Pairs of change gears must turn as one on a fixed stud. Please design the bearing piece between stud and gears. With five studs a machine, we need 600 a year.

The stud's journal is 17.95 mm, hardened and ground, and 44.3 mm long between a fixed washer and the stud's head. Grease enters at its middle once a day. Measured from the washer, the gears and what lies between them fill 2.1 to 44.1 mm, and no gear may rub on the washer. Each gear is 20 mm wide, with a 25 mm bore and a keyway 8 mm wide whose floor is 15.8 mm from the axis. Fitters swap gears by hand.

Expect 500 N sideways, about 10 N m from one gear to the other, and up to about 700 rpm, or 1750 rpm for under a minute at a time in rapid travel.

The piece is a plain bearing inside and a gear seat outside. CuSn12 runs well on a hardened, greased stud, and the load is light: 500 / (18 x 44) = 0.6 MPa. At 1750 rpm the bore slides at 1.6 m/s, and 0.6 x 1.6 = 1 MPa m/s is still fit for greased bronze. The bore is reamed to 18 mm, which gives 0.05 mm of play.

The sleeve is 44 mm long, 0.3 mm less than its space, so it turns freely when the stud is tight. A collar 2 mm thick and 32 mm across stands between the washer and the first gear, so that bronze and not the gear's face touches the washer. Outside, 24.98 mm lets the gears slip on by hand.

The wall is only 3.5 mm, too thin for a normal key. The key seat is therefore 2.5 mm deep, for a thin key of 8 x 5 mm, and still leaves 1 mm of bronze above the bore. At 36 mm long, the key reaches into both gears, so most of the torque passes through it and not through that thin wall.

The model, in OpenSCAD:

```openscad
// Gear sleeve, upright on its z axis with the collar below. The washer's face lies at z = 4.9.

$fn = 96;

SLIP = 0.02;
SLEEVE_KEY = [8, 36, 10, 28];  // width, length, x of the floor, z of the centre
KEY_CUT = 4;

bore = 18;
start = 5;
steps = [[7, 32], [49, 25 - SLIP]];  // where the step ends, its diameter

// A flat slot with round ends, upright along y.
module key_face(width, length) {
    hull()
        for (side = [-1, 1])
            translate([0, side * (length - width) / 2])
                circle(d = width);
}

// The stepped sleeve, a profile of (radius, z) corners revolved about z.
module sleeve() {
    rotate_extrude()
        polygon([
            [bore / 2, start],
            [steps[0][1] / 2, start],
            [steps[0][1] / 2, steps[0][0]],
            [steps[1][1] / 2, steps[0][0]],
            [steps[1][1] / 2, steps[1][0]],
            [bore / 2, steps[1][0]]
        ]);
}

difference() {
    sleeve();
    translate([SLEEVE_KEY[2], 0, SLEEVE_KEY[3]])
        rotate([90, 0, 90])
            linear_extrude(KEY_CUT)
                key_face(SLEEVE_KEY[0], SLEEVE_KEY[1]);
}
```
